One tube carries everything at the eye end of a binocular barrel. Datum: optical axis; x forward from the eyecup's face.

- Barrel: rear face x 19.2, thread M27 x 0.5, free to x 25.5.
- Prism washer: a wave washer, 24.8 x 21.6 mm, just ahead of x 25.5. The tube's front face must hold it at 1 mm, against 25 N.
- Eyepiece cell (glass-filled): 22.54 mm land, x 8.5 to 17.3; bezel 23 mm, ending at x 2.4. O-ring, 1 mm cord on a 19.76 mm groove, x 21.8. Two opposite 2.5 mm pins, x 15.85, must shift the cell 1 mm each way in 45 degrees, then stop.
- Setting ring: bore 27.2 mm, 6.5 mm long, turns against the barrel's face and must stay there.
- Eyecup sleeve: bore 28.6 mm, x 2.4 to 12.4. It rides on two followers with 1.8 mm tenons, x 5.6, top and bottom, and needs drag from two 1.8 x 1 O-rings.

Loads: 50 N along the axis, 0.5 N m at the pins' stops. Down to -20 °C. 100,000 a year.

The tube guides one piece inside and two outside, so I step it. The outside is 28.4 mm under the eyecup sleeve and 27 mm beyond x 12.5. That step and the barrel's face trap the setting ring.

Two opposite helical slots of 8 mm lead, 2.56 mm wide, move the pins, and their ends are the stops. They are shaped to draw straight out of the mould's slides.

The bore is 22.6 mm. At -20 °C ABS closes on the glass-filled cell by about 0.054 mm, and 0.06 mm is there. Ahead of the slots it narrows by a cone to 21.4 mm. The O-ring passes the slots without touching, and is then squeezed 18%.

Shallow round recesses at the sides hold the drag rings flat, squeezed by about a quarter. The follower holes lie between them.

It is moulded in ABS, gated where the thread will be. Bore and thread are turned in one chucking, and a jig drills the follower holes.

CAD program (FreeCAD, mm):

```python
"""Eyepiece tube. Guides the eyepiece cell inside and the eyecup outside. Its helical slots place the cell, and its step traps the diopter ring."""

import FreeCAD as App
import Part
from FreeCAD import Vector
from math import radians, sin, tan

PLAY = 0.1
FIT = 0.02
FLANK = 0.27
BARREL_X = 19.2
TUBE_R, SEAT_END = 13.5, 25.5  # M27 x 0.5 for the eyepiece tube
BEZEL_R = 11.5
BEZEL_END = 2.4
TUBE_BORE_R = 11.3
SEAL_BORE_R = 10.7
SEAL_CONE = (18.4, 19.9)
GUIDE_R, TUBE_THREAD = 14.2, (19, 24)
PIN_D = 2.5
PIN_TENON_D = 1.8
CUP_END = 12.5
FOLLOWER_X = 5.6
CAM_TURN = 90
DRAG_R, DRAG_FLOOR = 0.9, 13.5  # two small O-rings lie flat between the follower holes: about 0.1 N m
RING_X, RING_END = CUP_END + PLAY, BARREL_X - PLAY
DIOPTER_X, DIOPTER_LEAD, DIOPTER_SLOT = (RING_X + RING_END) / 2, 8, 2.56  # 7 dioptres each way, with 0.4 of play
DIOPTER_TRAVEL = DIOPTER_LEAD * CAM_TURN / 720


def revolved(*points):
    """A round body about X from its half section, in (x, radius)."""
    outline = [Vector(x, r, 0) for x, r in points]
    face = Part.Face(Part.makePolygon(outline + outline[:1]))
    return face.revolve(Vector(0, 0, 0), Vector(1, 0, 0), 360)


def cam_slot(x, rise, width, inner, outer):
    """A helical slot through the +Y wall, centred on x. Its radial ends stop the pins."""
    half, slope = radians(CAM_TURN / 2), rise / CAM_TURN
    apex = -(PIN_D / 2 + 0.06) / sin(half)

    def flank(side):  # it draws straight out of the mould, so the pin bears on its inner edge at one end and on its outer edge at the other
        return [Vector(x + slope * angle + side * width / 2, 0,
                       (inner if side * angle > 0 else outer) * sin(radians(angle))) for angle in range(-75, 76, 5)]

    a, b = flank(1), flank(-1)[::-1]
    curve_a, curve_b = Part.BSplineCurve(), Part.BSplineCurve()
    curve_a.interpolate(a)
    curve_b.interpolate(b)
    outline = Part.Wire([
        curve_a.toShape(),
        Part.LineSegment(a[-1], b[0]).toShape(),
        curve_b.toShape(),
        Part.LineSegment(b[-1], a[0]).toShape(),
    ])
    slot = Part.Face(outline).extrude(Vector(0, 20, 0))
    triangle = Part.makePolygon([
        Vector(0, apex, 0),
        Vector(0, apex + 20, -20 * tan(half)),
        Vector(0, apex + 20, 20 * tan(half)),
        Vector(0, apex, 0),
    ])
    sector = Part.Face(triangle).extrude(Vector(SEAT_END, 0, 0))
    return slot.common(sector)


recess, pilot = BEZEL_END + DIOPTER_TRAVEL + 0.3, TUBE_R - FLANK - FIT
tube = revolved(
    (BEZEL_END, BEZEL_R + 0.2), (BEZEL_END, GUIDE_R), (CUP_END, GUIDE_R), (CUP_END, TUBE_R), (TUBE_THREAD[1], TUBE_R),
    (TUBE_THREAD[1] + FLANK, pilot), (SEAT_END, pilot), (SEAT_END, SEAL_BORE_R), (SEAL_CONE[1], SEAL_BORE_R),
    (SEAL_CONE[0], TUBE_BORE_R), (recess, TUBE_BORE_R), (recess, BEZEL_R + 0.2),
)

slot = cam_slot(DIOPTER_X, 2 * DIOPTER_TRAVEL, DIOPTER_SLOT, TUBE_BORE_R, TUBE_R)
tube = tube.cut(slot).cut(slot.rotated(Vector(0, 0, 0), Vector(1, 0, 0), 180))

for side in (1, -1):
    pocket = Part.makeCylinder(DRAG_R + 1.15, 1, Vector(FOLLOWER_X, side * DRAG_FLOOR, 0), Vector(0, side, 0))
    tube = tube.cut(pocket)

pin_holes = Part.makeCylinder(PIN_TENON_D / 2, 2 * (GUIDE_R + 1), Vector(FOLLOWER_X, 0, -GUIDE_R - 1))
result = tube.cut(pin_holes)
Part.show(result)
```
